Rear end of a servo motor's housing, over the end of the winding: a ring of radius 42.2 to 59.5, depth 12.4, with live tabs to depth 16.1 every 30° from 0° and at 97°, 107° and 114°. Depths run rearward from the joint with the frame; angles start at the right, seen from the frame, connectors at 90°.

- Frame: 130 mm square, corner scallops 41.7 from the axis, R13. Spigot 125 x 4.5 with O-ring. Four M6 through, 135 circle, from 60°. A 6 mm dowel stands 4 proud at radius 67.5, 209°; a bracket turned wrongly must not close.
- Bearing 47 x 14, depth 9 to 23, clamped by a plate: three M4, 56 circle, from 0°.
- Rear face, depth 26.3: encoder base, bore 41, three M3, 56 circle, from 60°; cover, spigot 74 x 4.5 with 1.5 O-ring, four M4, 93 circle, from 45°.
- Power box: foot 58 wide, 70 above the axis, 13.5 toward 0°; M3 at 19 x 51; gasket 31 x 1.5; four 2.6 mm leads.
- Earth screw M4, radius 38, 165°.
- 855 N across, 490 N along; IP67; 20,000 a year.

Bosses, ribs and a side window at 20,000 a year call for die casting, in A380. The die parts at the joint face, and one slide forms the window.

The bearing's seat and the 41 mm bore are turned in one chucking, so the encoder sits true to the shaft. The hub ends at 9.2 mm depth, which leaves the bearing 0.2 mm proud for its plate to clamp. Six columns on the hub take the plate's and the encoder's screws. Four 3 mm ribs on a 3.5 mm floor carry the 855 N out to the rim.

Of the four lobes without a screw, three are cored out; the fourth holds the dowel in a hole that is 6.1 mm wide for 6 mm, and cored narrower from there to 20.8 mm. The pockets stop 60.4 mm from the centre plane. The dowel reaches 62 mm, so after a wrong quarter turn it lands on metal.

A slot 1.2 mm deep across the pad sets the gasket's squeeze at 20 %, however hard the screws are tightened.

The part in CadQuery (millimetres):

```python
"""Rear bracket.

z = 0 is the joint with the frame, and rearward is -z; x points to 0 degrees and y to the connectors.
FRAME_Z, REAR_Z, WINDOW_Z, REAR_BEARING_Z and RETAINER_Z are measured from the motor's mounting face, 82 ahead of the joint.
"""

import math
import cadquery as cq

H6 = 0.01  # housing round a bearing
H7_PLAY = 0.02  # comes off a pilot or spigot
LEAD = 0.5  # lead-in chamfer
STOCK = 0.5  # on the faces of a casting that are machined
FLANGE = 130
AXIS_H = FLANGE / 2
SCALLOP = 41.7  # from the axis to the walls of a corner scallop
SCALLOP_R = 13
CROWN_FLAT = 28  # flat band in the middle of each side
CROWN_DROP = 1.7  # the sides fall this much toward the scallops
EDGE_R = 1
FRONT_L = 17.5
FRAME_L = 64.5
REAR_L = 26.3
FRAME_Z = -FRONT_L
REAR_Z = FRAME_Z - FRAME_L
TIE_R = 67.5  # the M6 screws that tie the brackets to the frame
TIE_ANGLE = 60
TIE_CLEAR = 6.6
DOWEL_ANGLE = 209  # clocks the rear bracket, and with it the encoder, to the frame
DOWEL_CLEAR = 6.1
DOWEL_HOLE = 6  # depth in the rear bracket
SPIGOT_L = 4.5
REGISTER_L = 4.7
SPIGOT_D = 125  # on both ends of the frame
COVER_SPIGOT_D = 74
GLAND_DEPTH = 1.2
GLAND_W = 2
GLAND_AT = 1.1  # from the joint face
ROOM_D = 124  # round the coil ends, in both brackets
RIB_T = 3
# outer side and both ends of a lobe's pocket
REAR_LOBE_CORE = (60.4, 29.8, 39.6)  # narrower, so that a bracket that is a quarter turn off stops flat on the dowel
REAR_DRAFT = 1
REAR_WALL = 3.5
REAR_HUB_D = 55
REAR_SHOULDER_D = 41
COLUMN_R = 28  # six columns: three for the retainer's screws, three for the encoder base's
COLUMN_D = 7.5
COVER_SPIGOT_BORE = 66
COVER_BOSS_D = 8
COVER_BOSS_H = 11.5  # above the rear face
REAR_RIB_H = 9
EARTH_R = 38
EARTH_ANGLE = 165  # clear of the live tabs
EARTH_BOSS_D = 8
EARTH_BOSS_H = 9.5
PAD_TOP = 70
PAD_BLEND = 1
PAD_CORE = (21, 6, 5)  # length, width and depth of the pockets that core out the pad
PAD_CORE_AT = 19.5  # from the middle of the pad
BOX_OFF = 13.5  # from the motor's centre plane
FOOT_W = 58
FOOT_SCREWS = (19, 51)
WINDOW = (15, 24)  # for the leads, along and across the axis
WINDOW_Z = -95
WINDOW_R = 3.5
GASKET_W = 31
GASKET_PLAY = 0.2
GASKET_GAP = 1.2  # as clamped
EAR_R = 46.5
REAR_BEARING = (20, 47, 14, 28.6)  # 6204
REAR_BEARING_Z = -105  # its rear face
RETAINER_Z = REAR_BEARING_Z + REAR_BEARING[2]
RETAINER_NIP = 0.2  # the outer ring stands proud of the hub, so that the retainer clamps it
PITCH = {3: 0.5, 4: 0.7}
THREAD_DEPTH = {"foot": 6.4, "cover": 7.5, "base": 7, "earth": 6.3, "retainer": 12}


def polar(radius, angle):
    return radius * math.cos(math.radians(angle)), radius * math.sin(math.radians(angle))


def lean(depth, angle):
    return depth * math.tan(math.radians(angle))


def around(radius, count, first):
    return [polar(radius, first + k * 360 / count) for k in range(count)]


def grid(along, across, x=0):
    return [(x + i * along / 2, j * across / 2) for i, j in ((-1, -1), (1, -1), (1, 1), (-1, 1))]


def drilled_depth(d, thread):
    """Full-diameter depth of the tap drill under a blind thread."""
    return thread + 1.6 * PITCH[d]


TIES = around(TIE_R, 4, TIE_ANGLE)
DOWEL_AT = polar(TIE_R, DOWEL_ANGLE)
EARTH_AT = polar(EARTH_R, EARTH_ANGLE)
RETAINER_SCREWS = around(COLUMN_R, 3, 0)
BASE_SCREWS = around(COLUMN_R, 3, 60)
COVER_SCREWS = around(EAR_R, 4, 45)


def round_corner(sketch, u, v, radius):
    return sketch.reset().vertices(cq.NearestToPointSelector((u, v, 0))).fillet(radius)


def outline(points):
    """A closed outline through (u, v), or (u, v, corner radius)."""
    flat = cq.Sketch().polygon([p[:2] for p in [*points, points[0]]])
    for u, v, radius in (p for p in points if len(p) == 3):
        flat = round_corner(flat, u, v, radius)
    return flat


def rounded_rect(length, width, corner):
    return cq.Sketch().rect(length, width).vertices().fillet(corner)


def turned(points):
    """A round feature about z, from its half section (radius, z)."""
    return cq.Workplane("XZ").placeSketch(outline(points)).revolve(360, (0, 0, 0), (0, 1, 0))


def placed(tool, points, z=0):
    """Copies of a feature at the points, at height z."""
    return cq.Workplane("XY", origin=(0, 0, z)).pushPoints(points).eachpoint(lambda loc: tool.val().moved(loc), True)


def boss(d, height, draft, edge=0):
    """A tapered boss or core pin from z = 0, upward or downward, d across at its root."""
    tip = d / 2 - lean(abs(height), draft)
    return turned([(0, 0), (d / 2, 0), (tip, height, edge) if edge else (tip, height), (0, height)])


def rib(length, height):
    """A cast rib along x that stands on z = 0, rounded at its crest and its roots."""
    crest, root = RIB_T / 2 - lean(height, 4), RIB_T / 2
    flank = [(root + 1.5, -1), (root + 1.5, 0), (root, 0, 0.8), (crest, height, 0.8)]
    section = outline(flank + [(-y, *rest) for y, *rest in flank[::-1]])
    return cq.Workplane("YZ").placeSketch(section).extrude(length)


def tapped_hole(d, thread):
    """A blind thread downward from z = 0, with its tap drill and the drill's point."""
    core, depth = (d - PITCH[d]) / 2, drilled_depth(d, thread)
    return turned([(0, 0), (d / 2, 0), (d / 2, -thread), (core, -thread), (core, -depth), (0, -depth - lean(core, 20))])


def blind_hole(d, depth):
    return turned([(0, 0), (d / 2, 0), (d / 2, -depth), (0, -depth - lean(d / 2, 20))])


def spigot_contour(d, face, way):
    """A spigot that stands on the face at that z: its O-ring gland and lead-in, from the root to the tip."""
    r, floor = (d - H7_PLAY) / 2, d / 2 - GLAND_DEPTH
    steps = [(r, 0), (r, GLAND_AT), (floor, GLAND_AT), (floor, GLAND_AT + GLAND_W), (r, GLAND_AT + GLAND_W), (r, SPIGOT_L - LEAD), (r - LEAD, SPIGOT_L)]
    return [(radius, face + way * z) for radius, z in steps]


def register_contour(face, way):
    """A bracket's bore for the frame's spigot, from its lead-in in the face at that z."""
    return [(SPIGOT_D / 2 + LEAD, face), (SPIGOT_D / 2, face + way * LEAD), (SPIGOT_D / 2, face + way * REGISTER_L)]


def housing_outline():
    """Flat top and bottom, crowned sides, and a scallop behind each mounting hole."""
    side, bend, flat = AXIS_H - CROWN_DROP, SCALLOP + SCALLOP_R, CROWN_FLAT / 2
    crown_r = (CROWN_DROP**2 + (SCALLOP - flat) ** 2) / (2 * CROWN_DROP)  # tangent to the flat band
    contour = (
        cq.Workplane("XY")
        .moveTo(AXIS_H, flat)
        .radiusArc((side, SCALLOP), -crown_r)
        .lineTo(bend, SCALLOP)
        .radiusArc((SCALLOP, bend), SCALLOP_R)
        .lineTo(SCALLOP, AXIS_H)
        .lineTo(-SCALLOP, AXIS_H)
        .lineTo(-SCALLOP, bend)
        .radiusArc((-bend, SCALLOP), SCALLOP_R)
        .lineTo(-side, SCALLOP)
        .radiusArc((-AXIS_H, flat), -crown_r)
        .lineTo(-AXIS_H, -flat)
        .radiusArc((-side, -SCALLOP), -crown_r)
        .lineTo(-bend, -SCALLOP)
        .radiusArc((-SCALLOP, -bend), SCALLOP_R)
        .lineTo(-SCALLOP, -AXIS_H)
        .lineTo(SCALLOP, -AXIS_H)
        .lineTo(SCALLOP, -bend)
        .radiusArc((bend, -SCALLOP), SCALLOP_R)
        .lineTo(side, -SCALLOP)
        .radiusArc((AXIS_H, -flat), -crown_r)
        .close()
    )
    section = cq.Sketch().face(contour.val())
    for x, y in grid(2 * side, 2 * SCALLOP) + grid(2 * SCALLOP, 2 * AXIS_H):
        section = round_corner(section, x, y, EDGE_R)
    return section


def lobe_core(depth):
    """The pocket in the lobe at 30 degrees, from z = 0 downward."""
    side, near, far = REAR_LOBE_CORE
    mouth = (
        cq.Sketch()
        .push([(side / 2, (near + far) / 2)])
        .rect(side, far - near)
        .reset()
        .circle(SPIGOT_D / 2 + 2, mode="s")
        .reset()
        .vertices()
        .fillet(1.8)
    )
    pocket = cq.Workplane("XY").placeSketch(mouth).extrude(depth, taper=2).faces(">Z").edges().fillet(1)
    return pocket.mirror("XY")


LOBE_R = 78  # clears the lobes of the housing outline
REAR_SEAT = RETAINER_Z - RETAINER_NIP - REAR_Z  # the hub's end, from the joint face
REAR_FLOOR = REAR_WALL - REAR_L
PAD_PLANE = cq.Plane((BOX_OFF, PAD_TOP, 0), (0, 0, 1), (0, 1, 0))  # x along the axis, y across


def rear_room():
    """What the die's core leaves free in the rear bracket, before hub, bosses and ribs."""
    top, room = STOCK, ROOM_D / 2
    return turned([(0, top), (room, top), (room - lean(top - REAR_FLOOR, 1.8), REAR_FLOOR, 1.5), (0, REAR_FLOOR)])


def pad_opening(at, length, width, corner, depth, floor=0):
    """A tapered opening under the power box, from 1 above the pad down."""
    mouth = cq.Plane((BOX_OFF + at[1], PAD_TOP + 1, at[0]), (0, 0, 1), (0, -1, 0))
    opening = cq.Workplane(mouth).placeSketch(rounded_rect(length, width, corner)).extrude(depth + 1, taper=2.5)
    if floor:
        opening = opening.faces("<Y").edges().fillet(floor)
    return opening


def pad_openings():
    """The window for the leads, and a pocket on each side of it."""
    pockets = [pad_opening((-REAR_L / 2, side * PAD_CORE_AT), *PAD_CORE[:2], 2.5, PAD_CORE[2], 1) for side in (-1, 1)]
    return [pad_opening((WINDOW_Z - REAR_Z, 0), *WINDOW, WINDOW_R, 16), *pockets]


def rear_casting():
    """The rear bracket as it leaves the die, which parts at the joint face; a slide forms the window."""
    back, seat = -REAR_L - STOCK, REAR_BEARING[1] / 2
    hub_h = REAR_SEAT + STOCK - REAR_FLOOR
    casting = (
        cq.Workplane(cq.Plane((0, 0, STOCK), (-1, 0, 0), (0, 0, -1)))
        .placeSketch(housing_outline())
        .extrude(STOCK - back, taper=REAR_DRAFT)
    )
    pad = (
        cq.Workplane(cq.Plane((BOX_OFF, PAD_TOP + 0.8 - 11 / 2, STOCK), (-1, 0, 0), (0, 0, -1)))
        .placeSketch(rounded_rect(FOOT_W, 11, EDGE_R))
        .extrude(STOCK - back, taper=REAR_DRAFT)
    )
    casting = casting.union(pad)
    casting = casting.edges(cq.NearestToPointSelector((BOX_OFF - FOOT_W / 2, AXIS_H, -REAR_L / 2))).fillet(PAD_BLEND)
    inner, outer = COVER_SPIGOT_BORE / 2, COVER_SPIGOT_D / 2 + STOCK
    casting = casting.union(turned([(inner - 0.7, back), (outer + 0.15, back), (outer - 0.1, back - SPIGOT_L), (inner - 0.3, back - SPIGOT_L)]))
    casting = casting.cut(rear_room())
    # bearing hub, screw columns, bosses and ribs
    casting = (
        casting.union(placed(boss(REAR_HUB_D + 2 * lean(hub_h, 2.6), hub_h, 2.6), [(0, 0)], REAR_FLOOR))
        .union(placed(boss(COLUMN_D + 2 * lean(hub_h, 2.6), hub_h, 2.6), RETAINER_SCREWS + BASE_SCREWS, REAR_FLOOR))
        .union(placed(boss(COVER_BOSS_D + 1, COVER_BOSS_H - REAR_WALL, 3.5, 1), COVER_SCREWS, REAR_FLOOR))
        .union(placed(boss(EARTH_BOSS_D + 1, EARTH_BOSS_H - REAR_WALL + STOCK, 4), [EARTH_AT], REAR_FLOOR))
    )
    casting = (
        casting.edges()
        .filter(lambda e: abs(e.Center().z - REAR_FLOOR) < 0.01 and e.startPoint().Length < ROOM_D / 2 - 2)
        .fillet(0.8)
    )
    web = rib((ROOM_D - REAR_HUB_D) / 2 + 1, REAR_RIB_H - REAR_WALL).translate((REAR_HUB_D / 2 - 1, 0, REAR_FLOOR))
    for angle in (45, 135, 225, 315):
        casting = casting.union(web.rotate((0, 0, 0), (0, 0, 1), angle))
    shoulder = REAR_BEARING_Z - REAR_Z + STOCK
    bore = [(0, REAR_SEAT + STOCK), (seat - 0.28, REAR_SEAT + STOCK), (seat - 0.9, shoulder, 0.8), (REAR_SHOULDER_D / 2 - 0.8, shoulder), (REAR_SHOULDER_D / 2 - 0.4, back), (0, back)]
    casting = casting.cut(turned(bore))
    for opening in pad_openings():
        casting = casting.cut(opening)
    for z, way in ((STOCK, -1), (back, 1)):
        casting = casting.cut(placed(boss(TIE_CLEAR - 0.4, way * (STOCK - back) / 2, 2.5), TIES, z))
    pocket = lobe_core(STOCK - REAR_FLOOR).translate((0, 0, STOCK))
    for angle in (-90, 0, 90):
        casting = casting.cut(pocket.rotate((0, 0, 0), (0, 0, 1), angle))
    return casting.cut(placed(boss(DOWEL_CLEAR - 0.3, REAR_FLOOR + 1.5, 1.2, 1), [DOWEL_AT], STOCK))


REAR_BORE = [
    ((REAR_BEARING[1] + H6) / 2 + LEAD, REAR_SEAT), ((REAR_BEARING[1] + H6) / 2, REAR_SEAT - LEAD), ((REAR_BEARING[1] + H6) / 2, REAR_BEARING_Z - REAR_Z),
    (REAR_SHOULDER_D / 2, REAR_BEARING_Z - REAR_Z), (REAR_SHOULDER_D / 2, -REAR_L),
]
HUB_FACE_R = COLUMN_R + COLUMN_D / 2 + 1
REAR_FACE_R = LOBE_R + 5  # clears the pad

bracket = rear_casting()
joint = [(REAR_FACE_R, 0), *register_contour(0, -1), (HUB_FACE_R, -REGISTER_L), (HUB_FACE_R, REAR_SEAT), *REAR_BORE, (0, -REAR_L), (0, 2), (REAR_FACE_R, 2)]
bracket = bracket.cut(turned(joint))
end, inner = -REAR_L - SPIGOT_L, COVER_SPIGOT_BORE / 2
back = [(REAR_FACE_R, -REAR_L), *spigot_contour(COVER_SPIGOT_D, -REAR_L, -1), (inner, end), (inner, -REAR_L), (0, -REAR_L), (0, end - 2), (REAR_FACE_R, end - 2)]
bracket = bracket.cut(turned(back))

# the pad, with a shallow slot that sets the gasket's squeeze
bracket = bracket.cut(cq.Workplane(PAD_PLANE).rect(FLANGE, FLANGE).extrude(3))
bracket = bracket.cut(cq.Workplane(PAD_PLANE).rect(FLANGE, GASKET_W + GASKET_PLAY).extrude(-GASKET_GAP))
foot_hole = tapped_hole(3, THREAD_DEPTH["foot"]).val()
bracket = bracket.cut(
    cq.Workplane(PAD_PLANE).pushPoints(grid(*FOOT_SCREWS, -REAR_L / 2)).eachpoint(lambda loc: foot_hole.moved(loc), True)
)

bracket = bracket.cut(cq.Workplane("XY").pushPoints(TIES).circle(TIE_CLEAR / 2).extrude(REAR_L + 5, both=True))
bracket = bracket.cut(placed(tapped_hole(4, THREAD_DEPTH["retainer"]), RETAINER_SCREWS, REAR_SEAT))
bracket = bracket.cut(placed(blind_hole(DOWEL_CLEAR, DOWEL_HOLE), [DOWEL_AT]))

# bare seat for the earth terminal
earth_z = EARTH_BOSS_H - REAR_L
bracket = bracket.cut(cq.Workplane("XY", origin=(*EARTH_AT, earth_z)).circle(EARTH_BOSS_D / 2 + 0.25).extrude(1))
bracket = bracket.cut(placed(tapped_hole(4, THREAD_DEPTH["earth"]), [EARTH_AT], earth_z))

for places, d, depth in ((COVER_SCREWS, 4, THREAD_DEPTH["cover"]), (BASE_SCREWS, 3, THREAD_DEPTH["base"])):
    bracket = bracket.cut(placed(tapped_hole(d, depth).rotate((0, 0, 0), (1, 0, 0), 180), places, -REAR_L))

result = bracket
```
